In a robot's wrist, a small servo motor must be joined in line to a strain wave reducer that sits in a 70 mm bore; the motor lies behind it, in an opening in the bore's floor. The reducer's flange is 70 mm across, with eight holes for M3 on a 64 mm circle, a 3 mm pin hole at 32 mm radius midway between two of them, and behind the flange a spigot 38 mm across and 3 mm long; the motor has a 30 mm pilot 2 mm high and four 4.5 mm holes on a 46 mm circle in a flange 5 mm thick. The reducer's screws run on into the bore's floor, its case passes 23 N m to the housing at peak, length is scarce, and 300 are needed a year.

Length decides the thickness. The spigot needs a recess 3.5 mm deep and the motor's pilot a bore 2.5 mm long. Put end to end they make 6 mm, and the disc is no thicker.

It is turned from 6061-T6, so that the 38 mm recess, the 30 mm bore and the rim run true to each other and line up motor and reducer. The rim is 69.97 mm, a close sliding fit in the housing.

The disc is clamped between the reducer's flange and the bore's floor. Eight 3.4 mm holes let the reducer's screws through, and their clamping passes the 23 N m on by friction. Four M4 threads for the motor go through the full 6 mm, 2 mm outside the recess.

A reamed hole holds the 3 mm pin tight. It keeps all the holes in line while the unit is slid into the deep bore.

The part in CadQuery (millimetres):

```python
"""J6 motor adapter."""

import cadquery as cq

LEAD, SLIP, PRESS = 0.6, 0.03, 0.02  # lead-in chamfer; a pilot's clearance; interference
CLEARANCE = {3: 3.4, 4: 4.5, 5: 5.5, 6: 6.6, 8: 9, 10: 11, 12: 13.5}

# the motor's pilot, bolt circle and thread
MOTOR_PILOT, MOTOR_CIRCLE, MOTOR_M = 30, 46, 4

# the reducer; lengths count from the output face
GEAR_FLANGE, GEAR_FLANGE_TO = 70, 34
GEAR_SPIGOT, GEAR_LENGTH = 38, 37
CASE_CIRCLE, CASE_COUNT, CASE_THREAD = 64, 8, 3
GEAR_PIN = 3

J6_ADAPTER = 6

# From the motor's face at z = 0 to the reducer's flange.
bore, rim, recess = MOTOR_PILOT / 2, (GEAR_FLANGE - SLIP) / 2, GEAR_SPIGOT / 2
top = J6_ADAPTER
floor = top - (GEAR_LENGTH - GEAR_FLANGE_TO) - 0.5

corners = [
    (bore, LEAD),
    (bore + LEAD, 0),
    (rim - LEAD, 0),
    (rim, LEAD),
    (rim, top - LEAD),
    (rim - LEAD, top),
    (recess + LEAD, top),
    (recess, top - LEAD),
    (recess, floor),
    (bore, floor),
]

ring = cq.Workplane("XZ").polyline(corners).close().revolve(360, (0, 0), (0, 1))

result = (
    ring.faces(">Z").workplane(origin=(0, 0, 0))
    # clearance for the case screws
    .polarArray(CASE_CIRCLE / 2, 180 / CASE_COUNT, 360, CASE_COUNT)
    .hole(CLEARANCE[CASE_THREAD])
    # M4 for the motor
    .polarArray(MOTOR_CIRCLE / 2, 45, 360, 4)
    .hole(MOTOR_M)
    # pin
    .pushPoints([(-CASE_CIRCLE / 2, 0)])
    .hole(GEAR_PIN - PRESS)
)
```
